- Job: the seat under each end of a lifting beam, to which a removable end plate is screwed from below. The sliding load hangs on that plate.
- Datum: middle of the beam's underside at that end; x along the beam, y across.
- Above: two square tubes, 100 wide, at y = 140 to 240 on each side, and a 100 wide cross tube between them, centred on x = 0. All undersides are level.
- Below: the end plate, 20 thick, with 17.5 mm holes for M16 at x = -28 and 30, y = ±60.
- Load: 15 kN down, doubled for shock; 31 kN along the beam when a section runs against its stop.
- The screws can't be reached from above.
- Outdoors, wet and dusty; 24 a year.

The screws come from below into closed tubes, so the thread has to be in this pad. It is a 20 mm S355 plate, cut by laser and tapped M16 in four places. That gives 20 mm of thread, 1.25 times the screw's diameter.

It is 100 wide like the tubes and 496 long. The tubes measure 480 over both, so 8 mm stand out at each end for a fillet weld.

With 30 kN pulling on the four screws, each pair takes 15 kN at 80 mm from the nearest tube. Even if the cross tube gave no help, the pad would see 1.2 kNm. At the section through two holes, 68 mm wide, that is about 265 MPa, below the 345 MPa yield of S355 at this thickness. Welded to the cross tube as well, it sees much less.

The part in FreeCAD (millimetres):

```python
"""End pad. Its underside lies on z = 0; the beam's underside, the brief's datum, is at z = 20."""

import FreeCAD as App
import Part
from FreeCAD import Vector

T20 = 20
TUBE = 100
END_BOLTS = [(x, y) for x in (-28, 30) for y in (-60, 60)]


def holes(diameter, places, depth):
    return [Part.makeCylinder(diameter / 2, depth, Vector(x, y, 0)) for x, y in places]


def plate(shape, thickness, cutouts):
    """A flat plate from z = 0 up, less its holes and windows."""
    return shape.extrude(Vector(0, 0, thickness)).cut(cutouts)


def rectangle(x0, x1, y0, y1, radius):
    """A rectangular face with rounded corners."""
    r = radius
    d = r * 0.5 ** 0.5
    edges = [
        Part.LineSegment(Vector(x0 + r, y0, 0), Vector(x1 - r, y0, 0)).toShape(),
        Part.Arc(Vector(x1 - r, y0, 0), Vector(x1 - r + d, y0 + r - d, 0), Vector(x1, y0 + r, 0)).toShape(),
        Part.LineSegment(Vector(x1, y0 + r, 0), Vector(x1, y1 - r, 0)).toShape(),
        Part.Arc(Vector(x1, y1 - r, 0), Vector(x1 - r + d, y1 - r + d, 0), Vector(x1 - r, y1, 0)).toShape(),
        Part.LineSegment(Vector(x1 - r, y1, 0), Vector(x0 + r, y1, 0)).toShape(),
        Part.Arc(Vector(x0 + r, y1, 0), Vector(x0 + r - d, y1 - r + d, 0), Vector(x0, y1 - r, 0)).toShape(),
        Part.LineSegment(Vector(x0, y1 - r, 0), Vector(x0, y0 + r, 0)).toShape(),
        Part.Arc(Vector(x0, y0 + r, 0), Vector(x0 + r - d, y0 + r - d, 0), Vector(x0 + r, y0, 0)).toShape(),
    ]
    return Part.Face(Part.Wire(edges))


result = plate(rectangle(-TUBE / 2, TUBE / 2, -248, 248, 3), T20, holes(16, END_BOLTS, T20))
Part.show(result)
```
